Two of the four rotors on a 20 g toy quadcopter turn anticlockwise, seen from above. Design their propeller. Heights are above the motor can.

- The motor's shaft is 0.8 mm in diameter and 6.0 mm long.
- A fixed collar with a 3.2 mm bore surrounds the shaft and ends 6.6 mm up.
- The next rotor of the same size has its axis 34 mm away.
- Thrust is 5 gf in a hover at about 32,000 rpm, and 9 gf at full throttle at about 43,000 rpm, for no more than 0.34 mN m.
- It hits walls and furniture often, and should bend rather than break.
- The customer pulls it off and pushes on a new one by hand.
- The moulder can't rely on filling blades thinner than about 0.7 mm.
- 400,000 a year.

Thrust is cheapest from the widest disc, and 34 mm between axes allows 31 mm with a 3 mm gap. Two blades do. Each is widest, 4.9 mm, about halfway out. Its slope falls from 0.55 at the axis to 0.26 at the tip, since the tip moves fastest. A camber of 6% and a round leading edge help lift at this small size. Thrust is still to be measured.

Polypropylene bends in a crash and springs back. At their thickest the blades measure just over 0.7 mm in their outer half because of the filling limit; thinner ones would have less drag. They thicken to about 0.9 mm at the hub, and the last half millimetre thins to 0.6. The edges are thinner too, so filling is to be tested.

The hub's neck is 2.5 mm across and reaches down inside the collar, to 2.1 mm above the can. It so grips 3.5 mm of shaft below the blades. Three flats in the bore bite 0.045 mm each and yield, which is meant to hold the torque yet let a hand pull the propeller off; that pull is still to be tested.

The other two rotors take this propeller's mirror image, and without a mark nothing would tell the customer which is which. On the wrong shaft it pushes down, and the aircraft tips over. So each blade has a raised A on top, 5 mm from the axis, 1.5 mm high and about 0.1 mm proud; with one on each blade the propeller stays balanced. The clockwise one's designer is asked for a B of the same size in the same place. The leaflet must show which motors take A.

The part in build123d (millimetres):

```python
"""Propeller CCW. It turns about z; z = 0 lies 3.7 mm below the top of the motor can."""

import math
from build123d import *

SPOUT_Z = 10.3
PROP_D, HUB_D, HUB_FOOT, HUB_TOP, BLADE_Z, HUB_NECK, HUB_HOLE = 31.0, 2.7, 5.8, 15.1, 12.9, 2.5, 2.0
BLADE = [(0.9, 1.3, 1.0), (2.6, 2.5, 0.9), (5, 4.1, 0.8), (8, 4.9, 0.75), (11, 4.8, 0.75), (13.5, 3.8, 0.75), (15, 2.3, 0.75), (PROP_D / 2, 1.0, 0.6)]
BLADE_SLOPE = (0.55, 0.26)  # at the axis and at the tip
CAMBER = 0.06  # of the width
AEROFOIL = [(0.03, 0.62), (0.12, 0.94), (0.3, 1), (0.55, 1), (0.8, 0.92), (0.975, 0.42)]  # share of the width behind the leading edge, share of the thickness
MOTOR_L = 12.0
MOTOR_Z = -8.3
SHAFT_D = 0.8
SHAFT_L = 6.0
CRUSH = 0.045
LETTER_RISE = 0.1
LETTER_A = [(-0.4, -0.75), (-0.29, -0.45), (0.29, -0.45), (0.4, -0.75), (0.7, -0.75), (0.15, 0.75), (-0.15, 0.75), (-0.7, -0.75)]
LETTER_EYE = [(-0.2, -0.2), (0.2, -0.2), (0, 0.34)]  # the hole in the A


def tan(degrees):
    return math.tan(math.radians(degrees))


def polar(r, degrees, z=0.0, side=0.0):
    """The point r along that direction and side to the left of it."""
    return Vector(r, side, z).rotate(Axis.Z, degrees)


def post(at, d, z0, z1, draft=0.75):
    """A round boss or hole: d across at z0, narrowing by the draft toward z1."""
    plane = Plane((at[0], at[1], z0), x_dir=(1, 0, 0), z_dir=(0, 0, z1 - z0))
    high = abs(z1 - z0)
    return Solid.make_cone(d / 2, d / 2 - high * tan(draft), high, plane) if draft else Solid.make_cylinder(d / 2, high, plane)


def profile(points, place):
    """A face through points; a point given as [u, v] is the middle of an arc."""
    edges, last, middle = [], place(*points[0]), None
    for point in [*points[1:], points[0]]:
        if isinstance(point, list):
            middle = place(*point)
            continue
        edges.append(Edge.make_line(last, place(*point)) if middle is None else Edge.make_three_point_arc(last, middle, place(*point)))
        last, middle = place(*point), None
    return Face(Wire(edges))


def turned(points, at=(0, 0)):
    """The profile (r, z) revolved about the upright through at."""
    return Solid.revolve(profile(points, lambda r, z: Vector(at[0] - r, at[1], z)), 360, Axis((at[0], at[1], 0), (0, 0, 1)))


def lobed(d, z0, z1):
    """The bore for a pressed shaft: it clears the shaft but for three flats, which yield."""
    corners = [polar(d - 2 * CRUSH, angle, z0) for angle in (60, 180, 300)]
    return post((0, 0), d + 0.06, z0, z1, 0) & Solid.extrude(Face(Wire.make_polygon(corners)), (0, 0, z1 - z0))


def blade_slope(r):
    return BLADE_SLOPE[0] + (BLADE_SLOPE[1] - BLADE_SLOPE[0]) * r / (PROP_D / 2)


hand = 1

sections = []
for r, width, thick in BLADE:
    side = lambda up: [(u, up * share * thick / 2) for u, share in AEROFOIL]
    ring = [(hand * width * (0.5 - u), z + 4 * CAMBER * width * u * (1 - u)) for u, z in [(0, 0), *side(1), (1, 0), *side(-1)[::-1]]]
    steps = [0.45, 0.65, 0.9, 1, 1, 0.8, 0.4]
    knots = [sum((steps + steps[::-1])[:k]) for k in range(len(ring) + 1)]
    sections.append(Wire([Edge.make_spline([(r, y, BLADE_Z + z + hand * y * blade_slope(r)) for y, z in ring], periodic=True, parameters=knots)]))
blade, r = Solid.make_loft(sections), HUB_D / 2
# the letter that tells this propeller from its mirror image; it is rooted 0.3 deep in the blade
at, width, thick = BLADE[2]
foot = BLADE_Z + CAMBER * width + thick / 2 - 0.3
outline, eye = [Wire.make_polygon([(at + u, v, foot + hand * v * blade_slope(at)) for u, v in points]) for points in (LETTER_A, LETTER_EYE)]
letter = Solid.extrude(Face(outline, [eye]), (0, 0, 0.3 + LETTER_RISE))
with BuildPart() as prop:
    add(turned([(0, HUB_FOOT), (HUB_NECK / 2 - 0.05, HUB_FOOT), (HUB_NECK / 2, SPOUT_Z + 0.5), (r + 0.05, BLADE_Z - 1.4), (r + 0.15, BLADE_Z - 0.9), (r + 0.15, BLADE_Z + 0.8),
                [r - 0.15, HUB_TOP - 0.5], (0.55, HUB_TOP), (0, HUB_TOP)]).rotate(Axis.Z, 90))
    add([blade, blade.rotate(Axis.Z, 180), letter, letter.rotate(Axis.Z, 180)])
    shaft_top = MOTOR_Z + MOTOR_L + SHAFT_L
    add([lobed(SHAFT_D, HUB_FOOT, shaft_top), post((0, 0), SHAFT_D + 0.35, HUB_FOOT, HUB_FOOT + 0.4, 35), post((0, 0), SHAFT_D, HUB_TOP, HUB_TOP - HUB_HOLE)], mode=Mode.SUBTRACT)

result = prop.part
```
